A toy drone's foam body sits on a hard frame. This part clamps the foam down from above and lets a finger reach the power switch.

Datum: craft centre, z from the floor. The frame's roof is at z 38.5 and takes 1.4 × 5 mm screws, heads 2.7 mm across, at (±16, 0). The body has a bed 43.4 × 8.4 mm with a 10.8 mm round at its middle. The outer surface there passes z 44.2 and rises forward at 4°. The bed is 0.7 mm deep at its ends and 1 mm deep over the middle 22 mm. Holes in the foam lead down to the screws and the switch.

The switch's knob is 2.4 mm across, tops out at z 43 on the centre line, moves 0.25 mm and needs 2.5 N. Volume is 100,000 a year.

The part must clamp soft foam without crushing it, and flex at the button for the life of the toy. PP bends repeatedly without cracking, and injection moulding makes strip and button in one piece.

The strip is 43 × 8 × 1 mm. Its ends lie in a bed 0.7 mm deep, so they press 0.3 mm into the foam. Two wells run down to the frame's roof and stop there, so the screws tighten against the frame. Each well has a 1 mm floor, which leaves 4 mm of screw in the frame.

A 10.4 mm boss at the middle carries the button. A C-shaped slit frees a 4 mm disc on a neck 2.3 mm wide. The disc and most of the neck are 0.75 mm thick, so the button bends easily. A small pip under the disc reaches down to z 43, where it meets the knob.

The part in build123d (millimetres):

```python
"""Top strip. Clamps the foam to the frame; the C-shaped slit frees the power button."""

import math
from build123d import *

SLOPE = math.tan(math.radians(1))  # draft of the plastic pieces
ROOF_Z = 38.5
CLEAR_D = 1.6
WELL_D = 3.1
BOARD_T = 0.8
BOARD_Z = 32.2
BOARD_TOP = BOARD_Z + BOARD_T
SWITCH = (4.5, 4.5, 3)
SWITCH_KNOB = (2.4, 7)
STRIP, STRIP_T, STRIP_Z, STRIP_PITCH, STRIP_SCREW_X = (43, 8, 0.6), 1, 44.2, 4, 16
BOSS_TOP_D, BOSS_RISE, BUTTON_D, SLIT_W, NECK_W, NECK_X = 10.4, 0.25, 4, 0.95, 2.3, 4.8
BUTTON_T = 0.75
PIP_D = 1.1
PIP_X = -0.5
PIP_Z = BOARD_TOP + SWITCH[2] + SWITCH_KNOB[1]


def under_plane(top):
    """Everything that lies under a plane."""
    plane = Plane((0, 0, top[0]), z_dir=(-top[1], -top[2], 1))
    return Solid.extrude(Face.make_rect(600, 600, plane), (0, 0, -80))


def turned(profile, at=(0, 0, 0)):
    """A solid of revolution about z from (radius, z) points."""
    return Pos(at) * Solid.revolve(Face(Wire.make_polygon([(r, 0, z) for r, z in profile])), 360, Axis.Z)


def taper(d, z0, z1, at=(0, 0), slope=SLOPE):
    """A drafted round that is d across at z0 and narrows toward z1."""
    return turned([(0, z0), (d / 2, z0), (d / 2 - slope * abs(z1 - z0), z1), (0, z1)], (*at, 0))


STRIP_PLANE = Plane.XY.offset(STRIP_Z).rotated((0, -STRIP_PITCH, 0))

with BuildPart() as strip:
    with BuildSketch():
        RectangleRounded(*STRIP)
    top = STRIP_PLANE.origin.Z
    extrude(amount=70)
    add(taper(BOSS_TOP_D, 0, 70, slope=0))
    slope = math.tan(math.radians(STRIP_PITCH))
    add(under_plane((top, slope, 0)).fuse(under_plane((top + BOSS_RISE, slope, 0)) & taper(BOSS_TOP_D, 0, 70, slope=0)), mode=Mode.INTERSECT)
    split(bisect_by=STRIP_PLANE.offset(-STRIP_T))
    add(under_plane((top + BOSS_RISE - BUTTON_T, slope, 0)) & taper(BOSS_TOP_D - 2 * STRIP_T, 0, 70, slope=0), mode=Mode.SUBTRACT)
    wells = [(STRIP_SCREW_X, 0), (-STRIP_SCREW_X, 0)]
    add([taper(WELL_D + 2 * STRIP_T - 0.1, top + slope * x - STRIP_T / 2, ROOF_Z, (x, y)) for x, y in wells])
    add(taper(PIP_D, top - BUTTON_T / 2, PIP_Z, (PIP_X, 0), 0.2))
    add([taper(WELL_D - 0.15, ROOF_Z + STRIP_T, 50, at, -SLOPE) for at in wells] + [taper(CLEAR_D, ROOF_Z - 1, 50, at, 0) for at in wells], mode=Mode.SUBTRACT)
    with BuildSketch(Plane.XY.offset(top - 2)):
        Circle(BUTTON_D / 2 + SLIT_W)
        Circle(BUTTON_D / 2, mode=Mode.SUBTRACT)
        Rectangle(BUTTON_D, NECK_W, align=(Align.MIN, Align.CENTER), mode=Mode.SUBTRACT)
        with Locations(*((NECK_X, side * (NECK_W + SLIT_W) / 2) for side in (1, -1))):
            Rectangle(NECK_X - BUTTON_D / 2 + 0.3, SLIT_W, align=(Align.MAX, Align.CENTER))
    extrude(amount=4, mode=Mode.SUBTRACT)

result = strip.part
```
